The rotor of a servo motor has two rows of magnets, each on a core of its own. Design one core that serves for both rows.

- Magnets: eight a row, each an arc of 40°, 15 mm long, with an inner radius of 31.5. They are bonded, then banded.
- The two rows must end up offset by 7.5°, to smooth the torque.
- Shaft: seat 34.03 mm, with one 6 × 6 key that reaches into both cores and stands 2.5 mm out of the seat.
- The core carries the magnets' steady flux and 4.4 N m, at 3000 r/min.
- Balancing putty must find a place at each end of the finished rotor.
- 10,000 cores a year.

One shape can give the offset if it is turned over. I place the eight ribs between the magnets so that each magnet's middle lies 3.75° off its regular place about the keyway. The second core, reversed on the same key, lies 3.75° the other way, which makes 7.5°.

The flux in the core is steady, so it needs no laminations. Pressed and sintered steel gives ribs, keyway and groove in one stroke, and 10,000 a year carry the tool. The ribs are 2.6 mm wide, just inside the 2.75 mm between magnets, and 1 mm high, enough to place them for bonding. Because the rows are offset, one core's ribs also stop the other row's magnets endways.

The bore is ground to 34 mm, for 0.03 mm of interference, with a lead-in at both ends. The keyway leaves 0.3 mm above the key. A groove 2 mm deep in one face takes putty; with one core reversed, both grooves face outward.

CAD program (CadQuery, mm):

```python
"""Rotor core. Carries one row of magnets. The second core is turned over, which skews its row and makes its ribs the first row's end stop"""

from math import radians, tan
import cadquery as cq

HOUSING_REAR = 115.5
DRAFT = 1
LEAD_IN = 0.5
SPIGOT_L = 6.5
SHEET = 0.5
SHEETS = 60
STACK_L = SHEET * SHEETS
POLES = 8
CORE_BORE_D = 34
CORE_D = 63
CORE_L = STACK_L / 2
CORE_RIB = (2.6, 1)  # between two magnets: width, height
BALANCE_GROOVE = (23.5, 28, 2)  # takes balancing putty: inner and outer radius, depth
SKEW = 7.5
BRAKE_SEAT = HOUSING_REAR - SPIGOT_L
BRAKE_BODY_L = 16.5
BRAKE_GAP = 0.2
ARMATURE_T = 4.4
BRAKE_FACE = BRAKE_SEAT - BRAKE_BODY_L
ARMATURE_Z = BRAKE_FACE - BRAKE_GAP - ARMATURE_T
HUB_L = 16
HUB_REAR = ARMATURE_Z - 1
HUB_FRONT = HUB_REAR - HUB_L
HUB_KEY = (14, 6, 3.5, HUB_FRONT + HUB_L / 2)  # DIN 6885 A 6 x 6: length, width, depth, station
KEY_ROOM = 2.8  # depth of the keyway in a hub


def slope(length, angle=DRAFT):
    return length * tan(radians(angle))


def core_ribs():
    """The magnets lie between ribs, and their middles half the skew off the keyway."""
    return (
        cq.Workplane("XY")
        .polarArray(CORE_D / 2, 180 / POLES - SKEW / 2, 360, POLES)
        .rect(2 * CORE_RIB[1], CORE_RIB[0])
        .extrude(CORE_L)
        .edges("|Z")
        .fillet(0.4)
    )


def keyway(d):
    """The keyway for a 6 x 6 key in a hub's bore."""
    return (
        cq.Workplane("XY")
        .box(d / 2 + KEY_ROOM, HUB_KEY[1] + 0.02, CORE_L, centered=(False, True, False))
    )


def balance_groove():
    inner, outer, depth = BALANCE_GROOVE
    lean = slope(depth, 10)
    return (
        cq.Workplane("XZ")
        .polyline([(inner, 0), (outer, 0), (outer - lean, depth), (inner + lean, depth)])
        .close()
        .revolve(360, (0, 0), (0, 1))
    )


result = (
    cq.Workplane("XY")
    .circle(CORE_D / 2)
    .circle(CORE_BORE_D / 2)
    .extrude(CORE_L)
    .faces("<Z or >Z")
    .edges(cq.selectors.RadiusNthSelector(0))
    .chamfer(LEAD_IN)
    .union(core_ribs())
    .cut(keyway(CORE_BORE_D))
    .cut(balance_groove())
)
```
